This part closes the rear of a spring housing on a robot and keeps the springs in when the arm is uncoupled.

- The housing's flange is flat, with a 324 mm opening and eight M12 threads on a 384 circle, 13 degrees either side of the four main directions. The flange measures 424 mm across those directions and 392 across the diagonals.
- A piston moves behind it, with a flat hub 140 mm across and a shallow cone round that. In service the hub stays 5 mm away, but its screw heads, within 52 mm diameter, come 7 mm past the flange's face.
- Uncoupled, the piston leans on this part with 16 kN.
- A removable cap, 206 mm across, is held on the outside by six M6 screws on a 184 circle.
- While the arm is being coupled, a jack takes the cap's place on those six threads and holds the piston in against the springs, with 17 kN when the arm stands upright.
- The outer side sees dust and oil mist.
- Quantity: 1,000 a year.

The case that sizes it is the uncoupled arm, when 16 kN push on the middle. A 150 mm opening lets the screw heads through and takes the hub's nose, so the piston's shallow cone bears on its edge.

The piston pushes the plate off the flange, so only the screws hold it. Treated as a ring held at their 384 circle, 12 mm of steel sees 6M / (t² r ln(R/r)) with M = 16,000 x 117 / 2 pi, r = 75 and R = 196. That is about 172 MPa at the plate's own opening, against 235 for S235. The eight M12 screws carry 2 kN each.

The jack's 17 kN pull on the 184 circle, with a lever of only 100 mm. That makes about 156 MPa, and 2.8 kN on each M6 thread.

Everything lies in one plane, so the plate is laser-cut. Its outline follows the flange and bulges only at the paired screws. The six M6 holes are tapped right through the 12 mm. Powder coating finishes it.

The model, in CadQuery:

```python
"""Rear plate."""

import math
import cadquery as cq

CLEARANCE = {6: 6.6, 12: 13.5}
THICK = 12
BORE = 150


def polar(radius, degrees):
    return radius * math.cos(math.radians(degrees)), radius * math.sin(math.radians(degrees))


CAN_FLANGE = [polar(222, 90 * k + side * 17) for k in range(4) for side in (-1, 1)]
REAR_PLATE_SCREWS = [polar(192, 90 * k + side * 13) for side in (-1, 1) for k in range(4)]
REAR_PLATE_TAPS = [polar(92, 60 * k) for k in range(6)]

result = (
    cq.Workplane("XY")
    .polyline(CAN_FLANGE)
    .close()
    .extrude(THICK)
    .edges("|Z")
    .fillet(30)
    .faces(">Z")
    .workplane(origin=(0, 0, 0))
    .hole(BORE)
    .pushPoints(REAR_PLATE_SCREWS)
    .hole(CLEARANCE[12])
    .pushPoints(REAR_PLATE_TAPS)
    .hole(6)
)
```
